Design the domed driving wheel of a robot ball, white, 80,000 a year. Datum: robot's mid-plane, z outward along the axle, mm.

- Bush: 8 across, flange 12 seated at z=20.5, body to 29.5. Axle washer 9 across; screw ends at z=32.9.
- Ring gear: lies against z=27.5, bore 43.9, four 2 mm screws on radius 27.8. The motor's pinion turns inside it, 17.15 off the axle: teeth 12.3 across to z=25.4, hub 5.6 across to z=26.6.
- Silicone tyre: seat 80 across, z=21.4 to 26; it mustn't creep.
- The body's collar, 74 across, reaches z=22. Leave 0.8 round it. Outside the collar the body's side reaches z=19.5.
- Light ring: rests on z=33.7. Its skirt, radii 31.3 to 33.7, reaches in to z=23.2; you may slot it.
- Cap: four 5 mm wide hooks catch at radius 29, z=27.5.
- Visible skin: sphere of radius 51.5, pole at z=48.5, between tyre and light ring.

A cat puts 54 N on the tyre. The robot also gets knocked about indoors.

The light ring's skirt cuts the wheel in two, a rim outside and a dish inside. Eight spokes, up to 1.8 mm thick and 6.2 mm deep, join them through slots in the skirt. If one spoke took all 54 N it would see 54 / 10.8 = 5 MPa in compression; the tyre's offset adds bending, which is to be tested.

The dish is 2 mm thick and ribbed on its outer side. Its hub grips the bush in a 7.97 mm seat. A low rim centres the ring gear by its tooth tips, and four bosses take its screws. Four windows let the cap's hooks through.

In the rim, two keys in the groove stop the tyre from creeping. The rim's 75.6 mm bore gives the collar its 0.8 mm.

ABS moulds to a good white skin. The wheel is drawn along the axle, with two slides for the groove, and the melt enters beside the hub, under the cap.

The part in build123d (millimetres):

```python
"""Wheel."""

import math
from build123d import *

WALL = 2
DRAFT = 0.6
RIB, ROOT = 1.2, 0.5  # a rib's thickness and the radius of inside corners
DOME_R, DOME_POLE = 51.5, 48.5
TREAD_IN = 20.3
TREAD_OUT = 26.3
LIGHT_IN = 33.7
RIM_BORE = 37.8
RIM_SEAT = 40
RIM_LIP = 41
DISH_IN, DISH_R, HUB_D, WELL_R = 27.5, 29.2, 12, 6.5
PORT_IN, PORT_OUT = 25.6, 29  # the windows in which the cap's hooks catch
GUIDE_R = 32.5
GUIDE_T = 2.4
GUIDE_PLAY = 0.15
SPOKES, SPOKE_T = 8, 1.8  # carry the rim across the gap for the light ring's skirt (GUIDE)
HOOK_W = 5
MODULE = 0.7
RING_TEETH = 64
SHIFT = 0.3
RING_EAR_R = 27.8
RING_TIP = MODULE * (RING_TEETH / 2 - 0.95 + SHIFT)
BUSH_D = 8
BUSH_L = 10
BUSH_FLANGE = 1
BUSH_GRIP = 6
BUSH_SEAT = 7.97  # closes the bush by 0.015, which leaves 0.075 of play on the plated journal
HUB_IN = DISH_IN + WALL - BUSH_L + BUSH_FLANGE
PILOT = 1.6
BOSS_D = 4.4
BASE = (Align.CENTER, Align.CENTER, Align.MIN)
TOP = (Align.CENTER, Align.CENTER, Align.MAX)
SLOPE = math.tan(math.radians(DRAFT))


def corners(section, *spots):
    """The corners of a section in the x-z plane that lie at these radii and heights."""
    return [section.vertices().sort_by_distance((*spot, 0))[0] for spot in spots]


def on_dome(z, inset=0):
    """Radius and z of the dome's section at z."""
    return math.sqrt((DOME_R - inset) ** 2 - (z - DOME_POLE + DOME_R) ** 2), z


def under_dome(r, inset=0):
    """The same at radius r."""
    return r, math.sqrt((DOME_R - inset) ** 2 - r ** 2) + DOME_POLE - DOME_R


DOME_EDGE = on_dome(TREAD_OUT + 0.4)


def pilot(d, depth):
    """A cored hole for a thread-forming screw, from z = 0 down."""
    with BuildPart() as hole:
        Cone(d / 2 - depth * SLOPE, d / 2, depth, align=TOP)
    return hole.part


def groove():
    """The section of the tread's groove in the rim, from lip to dome."""
    return [(RIM_LIP, TREAD_IN + 1), (RIM_SEAT, TREAD_IN + 1.15), (RIM_SEAT, TREAD_OUT - 0.3), (DOME_EDGE[0], TREAD_OUT)]


def tread_keys(grow=0):
    with BuildSketch(Plane.XY.offset(TREAD_IN + 1)) as keys:
        with PolarLocations(RIM_SEAT, 2, 90):
            Polygon((-1, -2.3 - grow), (0.9, -1.8 - grow), (0.9, 1.8 + grow), (-1, 2.3 + grow), align=None)
    return keys.sketch


floor, ledge, bore = DISH_IN + WALL, LIGHT_IN - WALL, BUSH_SEAT / 2
gap_in, gap_out = (GUIDE_R + way * (GUIDE_T / 2 + GUIDE_PLAY) for way in (-1, 1))
with BuildPart() as spokes:
    with BuildSketch(Plane.XY.offset(LIGHT_IN)), PolarLocations(gap_in - 0.7, SPOKES):
        Rectangle(RIM_BORE + 1.5 - gap_in, SPOKE_T, align=(Align.MIN, Align.CENTER))
    extrude(amount=DISH_IN - LIGHT_IN, taper=DRAFT)
    with Locations((0, 0, DOME_POLE - DOME_R)):
        Sphere(DOME_R - WALL / 2, mode=Mode.INTERSECT)
with BuildPart() as wheel:
    with BuildSketch(Plane.XZ) as rim:
        with BuildLine():
            Polyline(under_dome(RIM_BORE, WALL), (RIM_BORE + 0.1, TREAD_IN + 0.4), (RIM_BORE + 0.5, TREAD_IN), (RIM_LIP, TREAD_IN), *groove(), DOME_EDGE)
            ThreePointArc(DOME_EDGE, on_dome(ledge), on_dome(LIGHT_IN))
            Polyline(on_dome(LIGHT_IN), (gap_out, LIGHT_IN), (gap_out, ledge), on_dome(ledge, WALL))
            ThreePointArc(on_dome(ledge, WALL), on_dome(ledge - 1, WALL), under_dome(RIM_BORE, WALL))
        make_face()
        fillet(corners(rim, on_dome(ledge, WALL), under_dome(RIM_BORE, WALL)), ROOT)
    revolve(axis=Axis.Z)
    with BuildSketch(Plane.XZ) as dish:
        Polygon((gap_in, LIGHT_IN), (DISH_R + 0.5, LIGHT_IN), (DISH_R, floor),
                (bore + 0.08, floor), (bore, HUB_IN + BUSH_GRIP), (bore, HUB_IN + 0.4), (BUSH_D / 2 + 0.3, HUB_IN), (HUB_D / 2, HUB_IN), (HUB_D / 2 + 0.1, DISH_IN),
                (RING_TIP - 1.3, DISH_IN), (RING_TIP - 1.3, DISH_IN - 1.2), (RING_TIP - 0.35, DISH_IN - 1.2), (RING_TIP - 0.05, DISH_IN - 0.9), (RING_TIP - 0.05, DISH_IN),
                (gap_in - 0.2, DISH_IN), align=None)
        fillet(corners(dish, (HUB_D / 2, DISH_IN), (RING_TIP - 1.3, DISH_IN)), ROOT)
    revolve(axis=Axis.Z)
    add(spokes.part)
    extrude(tread_keys(), TREAD_OUT - TREAD_IN - 1)
    with BuildSketch(Plane.XY.offset(floor)):  # ribs on the dish
        with PolarLocations(0, 8):
            Rectangle(PORT_IN - 2, RIB, align=(Align.MIN, Align.CENTER))
        with PolarLocations(0, 4, 45):
            Rectangle(RING_EAR_R, RIB, align=(Align.MIN, Align.CENTER))
        Circle(WELL_R + 0.5, mode=Mode.SUBTRACT)
    extrude(amount=2.8)
    with Locations((0, 0, floor)):  # the well round the axle screw, on which the melt enters
        Cone(WELL_R + 1.6, WELL_R + 1.5, LIGHT_IN + 0.9 - floor, align=BASE)
        Cone(WELL_R - 0.1, WELL_R, LIGHT_IN + 0.9 - floor, align=BASE, mode=Mode.SUBTRACT)
    with Locations((0, 0, floor)), PolarLocations(RING_EAR_R, 4, 45):  # bosses of the ring gear's screws
        Cone(BOSS_D / 2 + 0.1, BOSS_D / 2, LIGHT_IN - 0.3 - floor, align=BASE)
        with Locations((0, 0, -WALL)):
            add(pilot(PILOT, 7), rotation=(180, 0, 0), mode=Mode.SUBTRACT)
    with BuildSketch(Plane.XY.offset(DISH_IN)), PolarLocations((PORT_IN + PORT_OUT) / 2, 4):  # the cap's hooks catch in these
        Rectangle(PORT_OUT - PORT_IN, HOOK_W + 0.4)
    extrude(amount=WALL, mode=Mode.SUBTRACT)

result = wheel.part
```
